- Job: carry the drive from a gear wheel to the elbow reducer of a robot arm.
- Datum: the face of the reducer's input sleeve; distances run from it toward the motors.
- Reducer: a 20 mm socket, 34 mm deep behind that face, keyed 6 × 6. The shaft enters it by hand, and must never push on it endwise.
- Gear wheel: 20 mm bore, from 209.7 to 239.7 mm, keyed 6 × 6. It must not creep. Two opposed pinions drive it, so their side forces cancel.
- Ball bearing 20 × 32 × 7: from 249 to 256 mm. The cover's floor meets its outer ring at 256 mm, and is relieved to 257 mm behind its inner ring and the shaft.
- Load: 36 N m at peak, reversing, at up to 840 rpm.
- Need: 20 a year.

One end has to slide and the other has to grip, so I turn one bar with four diameters and grind the fits. The reducer end is 19.96 mm, loose enough to enter by hand, and stops 1 mm short of the socket's floor. The wheel's seat is 20.04 mm, a press fit that holds by itself; the bearing's is 20.01 mm.

Between them the shaft is 20.637 mm. That leaves a 0.3 mm shoulder at each end: one stops the wheel, and the other stands 0.5 mm off the reducer's sleeve, so the shaft floats and loads nothing endwise.

At 36 N m a plain 20 mm section sees 16 × 36,000 / (π × 20³) = 23 MPa. The 3.5 mm keyways raise that, but 42CrMo4 has ample reserve. Each keyway is 25 mm long; over its 19 mm straight part the key presses on the wheel with about 76 MPa.

The part in CadQuery (millimetres):

```python
"""Elbow shaft, along z. The face of the reducer's input sleeve lies at z = 90, and the motors lie toward -z."""

import cadquery as cq

FIT = 0.04                                # play of a spigot, taken off the shaft
TIGHT = 0.02                              # interference of a press fit that a shoulder or screw backs
SHRUNK = 0.04                             # and of one that holds alone (H7/s6)
PLATE = 12.7                              # thickness of the cover, which carries the motors
KEYS = {20: (6, 6, 3.5)}                  # DIN 6885 by shaft: width, height, depth in the shaft


def shaft_keyway(d, z, length):
    width, _, deep = KEYS[d]
    return (
        cq.Workplane("YZ", origin=(d / 2 - deep, 0, z))
        .slot2D(length, width - TIGHT, 90)     # P9
        .extrude(deep + 1)
    )


A3_GEAR_LENGTH = 90
SOCKET = 34             # depth of the keyed socket in a reducer's input

A3_OUTPUT = 180
PAD_FACE = -159
ELBOW_FROM, ELBOW_GEAR_AT = PAD_FACE - 6.5, PAD_FACE - PLATE + 22
ELBOW_FLOAT = 0.5       # between the shaft's shoulder and the reducer's sleeve, so that the cover never loads the bearing endwise
ELBOW_SOCKET = A3_OUTPUT - A3_GEAR_LENGTH

result = (
    cq.Workplane("XY", origin=(0, 0, ELBOW_FROM))
    .circle((20 + TIGHT / 2) / 2).extrude(ELBOW_GEAR_AT - ELBOW_FROM)
    .faces(">Z").workplane()
    .circle((20 + SHRUNK) / 2).extrude(30)
    .faces(">Z").workplane()
    .circle(20.637 / 2).extrude(ELBOW_SOCKET - ELBOW_FLOAT - (ELBOW_GEAR_AT + 30))
    .faces(">Z").workplane()
    .circle((20 - FIT) / 2).extrude(SOCKET - 1 + ELBOW_FLOAT)
    .faces("<Z or >Z").edges().chamfer(0.4)
    .cut(shaft_keyway(20, ELBOW_GEAR_AT + 15, 25))
    .cut(shaft_keyway(20, 106, 25))
)
```
